- Closes the back of a lamp and sensor chamber on a pool robot, for good, and lets one cable in.
- Datum: middle of the chamber's open rear face; depths run forward into it.
- Chamber: smoked polycarbonate, opening 127 x 18 mm with 1.2 mm corners, walls about 2 mm thick.
- Circuit board, 126 x 17 mm: its back lies 3.6 mm deep. It sits on two pegs at 44 mm either side of the middle, which stand 1 mm out of its back. The cover must keep it there, touching only its edge.
- Cable: 3.5 mm round, leaving straight back from the middle; its entry must be watertight.
- The closed chamber is passed through a window of 132 x 23 mm.
- Pool water at 2.5 m depth, 24.5 kPa.
- 20,000 a year.

The chamber is polycarbonate and never reopened, so I make the cover of PC too and weld it on. It is injection moulded in a plain two-plate mould.

The plate is 131 x 22 x 1.8 mm: it covers the chamber's walls and still passes the 132 x 23 window. Across the 18 mm opening, 24.5 kPa gives 0.75 x 0.0245 x (18 / 1.8)² = 1.8 MPa, which is little for PC.

A rim 3.2 mm deep and 1.5 mm thick goes into the opening with 0.15 mm of play a side. It centres the cover for welding and ends just behind the board's edge, so the board can't leave its pegs, and the pegs' ends stay clear inside it.

A 1.6 mm board may be 10% thicker, and a rim of the full 3.6 mm would then hold the plate 0.16 mm off the chamber's walls, where it can't weld tight. At 3.2 mm the rim clears the thickest board by 0.24 mm, enough for the tolerances of both mouldings. A board 10% thinner can move back 0.56 mm, which still keeps it on pegs that stand 1 mm out.

The weld is ultrasonic. Flat on flat it would melt only in patches and could leak, so a pointed ridge runs all round under the plate, over the middle of the walls, and melts into the seam. It is 0.5 mm high, the usual least for PC.

The cable passes a 3.7 mm hole. Round it stands a collar with a cup 7 mm wide and 4 mm deep, which is filled with potting resin to seal the cable.

CAD program (CadQuery, mm):

```python
"""Light cover. Welded over the light chamber; its cable is potted in the collar.

The origin is the middle of the chamber's open rear face; Z points back, out of the chamber, so depths into it are negative.
"""

from math import radians, tan
import cadquery as cq

DRAFT = 0.6
LIGHT_BOARD = (126, 17, 1.6)
LIGHT_Y = -21.6
LIGHT_BACK_Y = -18
LEAD = 3.5
POTTING = (7, 4)
BOARD_PLAY = 0.4  # the rim ends this far behind a nominal board, which may be 0.16 thicker
WELD_RIDGE = 0.5  # its height; it melts in ultrasonic welding
PLATE = 1.8


def lean(height, angle=DRAFT):
    return abs(height) * tan(radians(angle))


def slab(margin, z, r, draft):
    """A block larger than the board by margin, with corners of radius r; it narrows from the first end of z to the second."""
    inset = lean(z[1] - z[0], draft)
    length, width = LIGHT_BOARD[0] + margin, LIGHT_BOARD[1] + margin
    first = cq.Sketch().rect(length, width).vertices().fillet(r)
    second = cq.Sketch().rect(length - 2 * inset, width - 2 * inset).vertices().fillet(max(r - inset, 0.3))
    return (
        cq.Workplane("XY")
        .placeSketch(
            first.moved(cq.Location(cq.Vector(0, 0, z[0]))),
            second.moved(cq.Location(cq.Vector(0, 0, z[1]))),
        )
        .loft(ruled=True)
    )


cover = (
    cq.Workplane("XY")
    .box(LIGHT_BOARD[0] + 5, LIGHT_BOARD[1] + 5, PLATE, centered=(True, True, False))
    .edges("|Z")
    .fillet(3)
    .faces(">Z")
    .workplane(origin=(0, 0, PLATE))
    .hole(LEAD + 0.2)
)

rim = slab(0.7, (0, LIGHT_Y - LIGHT_BACK_Y + BOARD_PLAY), 1.2, 1).cut(slab(-2.3, (-5, 0), 0.6, 1))

# the ridge over the middle of the chamber's walls, 0.1 wide at its point
ridge = slab(3.7, (0, -WELD_RIDGE), 2.5, 30).cut(slab(2.9, (-WELD_RIDGE, 0), 2.1, 30))

# the collar narrows upwards, and its bore downwards
outer, inner = POTTING[0] / 2 + 1.7, POTTING[0] / 2
top = PLATE + POTTING[1]
collar = (
    cq.Workplane("XZ")
    .polyline([
        (inner - lean(POTTING[1]), PLATE),
        (outer, PLATE),
        (outer - lean(POTTING[1]), top),
        (inner, top),
    ])
    .close()
    .revolve(360, (0, 0, 0), (0, 1, 0))
)

result = cover.union(rim).union(ridge).union(collar)
```
